This part takes a saw's V-belt drive to its worm shaft at three speeds.
- Motor: 1400 rpm, 1.9 N·m rated, 3.8 N·m peak. Its pulley has Z grooves (8.5 mm wide at the datum, 34°) of 45, 56 and 70 mm datum diameter.
- Wanted at the worm: 940, 1375 and 2330 rpm, within 3%, with one belt. The shafts are parallel, 147 mm apart, adjustable by 7 mm inward and 9 mm outward.
- Datum: the shoulder of the worm shaft. Groove middles at 6.5, 19.5 and 32.5 mm, in the order above.
- Shaft: 14 mm, 38 mm long, with a 5 x 5 x 14 key centred 20 mm from the datum.
- Guard: 46 mm from the axis, 53 mm from the datum.
- It must come off with a hand tool. Dry, belt dust. 2,000 a year.

The speeds fix the datum diameters: 45 x 1400 / 940 = 67 mm, then 57 and 42 mm. Each pair adds up to 112 or 113 mm, so one belt serves all three with little adjustment.

I turn the pulley from 6061-T6 bar. At 2,000 a year this needs no casting tool, and aluminium keeps the overhung mass small. Three steps of 13 mm make it 39 mm long. The rims stand 2 mm above the datum and the grooves go 7 mm below it, which keeps the belt off the bottom.

The bore is reamed to 14 mm and broached for the key, 2.3 mm deep. Under the smallest groove 4.7 mm of metal remains over the keyway. At the motor's peak the slow step passes 3.8 x 67/45 = 5.7 N·m, or 810 N at the key. On 9 x 2 mm of flank that is 45 MPa, well within the alloy's strength.

An M5 set screw presses on the key. It is reached through the middle groove and sits below its floor, clear of the belt.

The part in FreeCAD (millimetres):

```python
"""Worm pulley."""

from math import radians, tan

import FreeCAD as App
import Part
from FreeCAD import Vector

X, Z = Vector(1, 0, 0), Vector(0, 0, 1)
PULLEY_BORE = 14
STEP_W = 13
WORM_STEPS = (67, 57, 42)
GROOVE, PULLEY_TAP_R = (2, -7), 19  # rim and root from the datum; where the set screw's thread begins
CLEAR = {3: 3.4, 4: 4.5, 5: 5.5, 6: 6.6, 8: 9, 10: 11}
KEY_W = {14: 5, 15: 5, 20: 6}
KEY_RISE = {14: 2.3, 15: 2.3, 20: 2.8}


def bore(d, at, way, depth):
    return Part.makeCylinder(d / 2, depth, Vector(*at), way)


def turned(*corners):
    """Revolves corners (r, z) about z."""
    points = [Vector(r, 0, z) for r, z in corners]
    profile = Part.Face(Part.makePolygon(points + points[:1]))
    return profile.revolve(Vector(0, 0, 0), Z, 360)


def keyed_bore(d, zs):
    length = zs[1] - zs[0]
    key = Part.makeBox(d / 2 + KEY_RISE[d], KEY_W[d], length, Vector(0, -KEY_W[d] / 2, zs[0]))
    return bore(d, (0, 0, zs[0]), Z, length).fuse(key)


def belt_half_width(above_datum):
    return 4.25 + above_datum * tan(radians(17))  # Z section: 8.5 at the datum, 34 degrees


(rim, root), corners = GROOVE, []
for k, d in enumerate(WORM_STEPS):
    vee = [(d / 2 + h, (k + 0.5) * STEP_W + side * belt_half_width(h)) for h, side in ((rim, -1), (root, -1), (root, 1), (rim, 1))]
    corners += [(d / 2 + rim, k * STEP_W), *vee, (d / 2 + rim, (k + 1) * STEP_W)]

pulley = turned((0, 0), *corners, (0, 3 * STEP_W))
pulley = pulley.cut(keyed_bore(PULLEY_BORE, (0, 3 * STEP_W)))
pulley = pulley.cut(bore(5, (0, 0, 1.5 * STEP_W), X, PULLEY_TAP_R))
pulley = pulley.cut(bore(CLEAR[5], (PULLEY_TAP_R, 0, 1.5 * STEP_W), X, 20))

result = pulley
Part.show(result)
```
